In the lift of a mower deck, a cross tube turns with its cranks about a pivot below it. An actuator on each side pushes a pin, which a crank holds at its inner end. This part holds the outer end and hands the force to the tube.

- Tube: steel, 20 mm in diameter, square to the part.
- Pin: 7.95 mm, parallel to the tube. With the lift about two thirds up it lies 57.9 mm below the tube's axis and 31.5 mm behind it.
- The actuator's rod, 20 mm thick, moves beside the part's inner face and must not rub.
- At the top of the lift's travel the pin comes down to 24 mm above the chassis.
- Of a 3 g bump this part takes up to 1.6 kN at the pin, in the worst case square to the line between pin and tube.
- Outdoors, 1,000 a year.

Pin and tube lie √(57.9² + 31.5²) = 65.9 mm apart, and the force acts in a plane square to both. A flat link in that plane is the shortest path.

It grows toward the tube as the bending does: 12 mm in radius round the pin, 16.5 round the tube, with straight tangents between. The pin's end keeps half of its 24 mm above the chassis free.

Bending peaks beside the tube, 56 mm from the pin, where the link is about 31.6 mm wide. There 1.6 kN × 56 mm = 90 N m acts on 6 × 31.6² / 6 = 1,000 mm³, or 90 MPa. That suits 6 mm S235.

Laser cutting gives outline and both holes at once. The tube's hole is 20.3 mm, so the link slides on and is welded. The pin's is 8.4 mm and is masked from the paint. Both sides are flat, so one piece serves left and right.

CAD program (build123d, mm):

```python
"""Push arm, as it stands with the lift about two thirds up. The origin is on the axis of the cranks' pivot, in the arm's middle plane; y points to the rear and z up."""

from math import acos, atan2, cos, dist, pi, radians, sin
from build123d import *

THICK = 6
TUBE_ARM = 127
TUBE_ANGLE = 22
TUBE_D = 20
PUSH_ARM = 62
PUSH_ANGLE = 15
TUBE_BOSS_R = 16.5
TIE_BOSS_R = 12
PIN_HOLE = 8.4


def leaning(length, angle):
    return -length * sin(radians(angle)), length * cos(radians(angle))


TUBE_AT = leaning(TUBE_ARM, TUBE_ANGLE)
PUSH_AT = leaning(PUSH_ARM, PUSH_ANGLE)


def wrap_angles(wheels):
    """Where a band that runs anticlockwise round wheels (u, v, radius) comes onto each, and where it leaves it."""
    leaves = [atan2(b[1] - a[1], b[0] - a[0]) - acos((a[2] - b[2]) / dist(a[:2], b[:2])) for a, b in zip(wheels, wheels[1:] + wheels[:1])]
    return [(leaves[k - 1], leaves[k - 1] + (leaves[k] - leaves[k - 1]) % (2 * pi)) for k in range(len(wheels))]


def band(wheels, grow=0):
    """The arcs and straights of that band, in order."""
    arcs = [Edge.make_three_point_arc(*[(u + (r + grow) * cos(a), v + (r + grow) * sin(a)) for a in (on, (on + off) / 2, off)])
            for (u, v, r), (on, off) in zip(wheels, wrap_angles(wheels))]
    return [edge for a, b in zip(arcs, arcs[1:] + arcs[:1]) for edge in (a, Edge.make_line(a @ 1, b @ 0))]


def hull(wheels, grow=0):
    return Face(Wire(band(wheels, grow)))


with BuildPart() as arm:
    with BuildSketch(Plane.YZ):
        add(hull([(*PUSH_AT, TIE_BOSS_R), (*TUBE_AT, TUBE_BOSS_R)]))
        with Locations(TUBE_AT):
            Circle(TUBE_D / 2 + 0.15, mode=Mode.SUBTRACT)
        with Locations(PUSH_AT):
            Circle(PIN_HOLE / 2, mode=Mode.SUBTRACT)
    extrude(amount=THICK / 2, both=True)

result = arm.part
```
